A return spring lays the door bar of a breaker's key lock back down after each lift, and this post is where it hooks onto the bar. The bar is 2.5 mm sheet with a 3.1 mm hole; from its left face, the wall of the slide around it is 12.5 mm away, and the spring, 6.5 mm in outside diameter with hooks of 1 mm wire, has to run midway between the two. It pulls across the post with about 38 N, the post must stay on the bar for good, and 1,500 a year are needed for dry cabinets.

Midway in a 12.5 mm gap means a hook 6.25 mm from the bar. A collar 5.5 mm long and 5.5 mm in diameter sets that distance, followed by a hook seat 4 mm in diameter and 1.5 mm wide. The spring then has 3 mm of air on either side. A 7 mm head keeps the hook on, and ends 4 mm short of the slide's wall.

Nothing ever has to come off, so the post is riveted, which needs no thread or clip on the bar's far side. A 3 mm shank fills the 3.1 mm hole, and its tail is closed to a head 4.5 mm wide and 1.5 mm high. That calls for a soft steel: C10C, turned and zinc-plated.

The spring tries to tip the post with 38 × 6.25 = 238 N mm. Even if the shank took all of this without help from the collar's face, it would see 238 / 2.65 mm³ = 90 MPa.

The model, in build123d:

```python
"""Bar post, drawn with its tail closed. z runs from the tail's end to the 7 mm head; the bar's left face is at z = 4."""

from build123d import *

SHEET = 2.5
BREAK = 0.3
RIVET = 3
RIVET_HEAD = (4.5, 1.5)
LINK_T = 4
HOOK_SEAT = (4, 1.5)
POST = [(5.5, 5.5), HOOK_SEAT, (7, 1.5)]
BAR_POST, LINK_POST = [[RIVET_HEAD, (RIVET, grip), *POST] for grip in (SHEET, LINK_T)]


def reach(steps, count=None):
    """Length of the first steps of a turned piece."""
    return sum(length for _, length in steps[:count])


def between(u0, u1, v0, v1, mode=Mode.ADD):
    """Sketches a rectangle by its four sides."""
    Polygon((u0, v0), (u1, v0), (u1, v1), (u0, v1), align=None, mode=mode)


steps = BAR_POST
bore = 0

with BuildPart() as pin:
    with BuildSketch(Plane.XZ) as half:
        for i, (d, length) in enumerate(steps):
            between(bore / 2, d / 2, reach(steps, i), reach(steps, i) + length)
        chamfer(half.vertices().group_by(Axis.Y)[-1].sort_by(Axis.X)[-1], BREAK)
    revolve(axis=Axis.Z)

result = pin.part
```
